- One at each end of a 23 kg switch box: it hangs the box on a busway's two rails, with two hooks that clamp the rails.
- Datum: the outside of the box's back, its centreline, and the face of the end wall.
- Wall: holes for M6 bolts 60 mm either side of centre, 14 above the back.
- Rails: outer edges 100 either side of centre; their faces must seat 5 mm beyond the back.
- Hooks: each hangs on an M8 bolt 20 mm out from the wall, its head seated 44 above the back. It clamps at 93 from centre and must slide out to 108 to pass the rail. The hook is 30 wide along the busway, and its upright starts 17 outside the bolt.
- Each bolt is tightened to 4 N m.
- Room: the handle's bracket begins 48 above the back; 76 out from the wall is free.
- Indoors, dry. 2,000 a year.

Each bolt pulls 4 / (0.2 x 0.008) = 2.5 kN, far more than the box weighs. So I put the bolts' shelf and the rails' foot on one channel. The clamping force closes within it, and the M6 bolts to the thin wall carry little more than the weight.

It is laser-cut from 4 mm S355, folded twice and zinc plated. The tightest section is the upright near the foot, 100 mm wide for each hook: 2,500 x 18 / 267 = 169 MPa if the load spreads evenly. In 2 mm sheet the same sum gives about 700 MPa, past yield. How far the stress rises where the load gathers near the hooks is to be tested.

The shelf is 260 mm wide to hold the slots, which give each bolt its 15 mm of slide. The foot is only 200 wide, as wide as the rails. The hook's upright passes 10 mm outside it; a foot as wide as the shelf would block it. Shelf and foot both reach 35 mm out, the full width of the hook.

The model, in OpenSCAD:

```openscad
// Hanger.

$fn = 96;

HEAVY = 4;
BOLT_HOLE = 6.6;
RAIL_W = 200;
HANGER_W = 260;
HANGER_Z = 44;
HANGER_OUT = 35;
HANGER_FOOT = 5;
HANGER_FIX = [[-60, 14], [60, 14]];
HOOK_X = 93;
HOOK_OUT = 20;
HOOK_SLIDE = 15;
CORNER_R = 4;
eps = 0.01;

function arc(c, r, from, to) =
    let (n = $fn / 4)
    [for (i = [0 : n]) let (a = from + (to - from) * i / n) c + r * [cos(a), sin(a)]];

// Section of an L-shaped strip with its heel at the origin, bent at an inside radius of t.
module strip(t, out, up) {
    polygon(concat(
        [[out, 0], [out, t]],
        arc([2 * t, 2 * t], t, 270, 180),
        [[t, up], [0, up]],
        arc([2 * t, 2 * t], 2 * t, 180, 270)
    ));
}

// Outline from above, with the two front corners rounded.
module outline(w) {
    hull() {
        translate([-w / 2, -eps])
            square([w, eps]);
        for (x = [-1, 1])
            translate([x * (w / 2 - CORNER_R), HANGER_OUT - CORNER_R])
                circle(CORNER_R);
    }
}

module bracket(w, up) {
    intersection() {
        rotate([90, 0, 90])
            linear_extrude(w + 2 * eps, center = true)
                strip(HEAVY, HANGER_OUT + eps, up);
        translate([0, 0, -eps])
            linear_extrude(up + 2 * eps)
                outline(w);
    }
}

module slot(length, d, h) {
    hull()
        for (x = [-length / 2, length / 2])
            translate([x, 0, 0])
                cylinder(d = d, h = h);
}

difference() {
    union() {
        translate([0, 0, HANGER_Z])
            mirror([0, 0, 1])
                bracket(HANGER_W, HANGER_Z + HANGER_FOOT - 2 * HEAVY);
        // the hooks clamp the busway's rails against this foot
        translate([0, 0, -HANGER_FOOT])
            bracket(RAIL_W, HANGER_Z / 2 + HANGER_FOOT);
    }

    // the hooks slide out to pass the rails
    for (side = [-1, 1])
        translate([side * (HOOK_X + HOOK_SLIDE / 2), HOOK_OUT, HANGER_Z - HEAVY - eps])
            slot(HOOK_SLIDE, 8.4, HEAVY + 2 * eps);

    for (p = HANGER_FIX)
        translate([p[0], -eps, p[1]])
            rotate([-90, 0, 0])
                cylinder(d = BOLT_HOLE, h = HEAVY + 2 * eps);
}
```
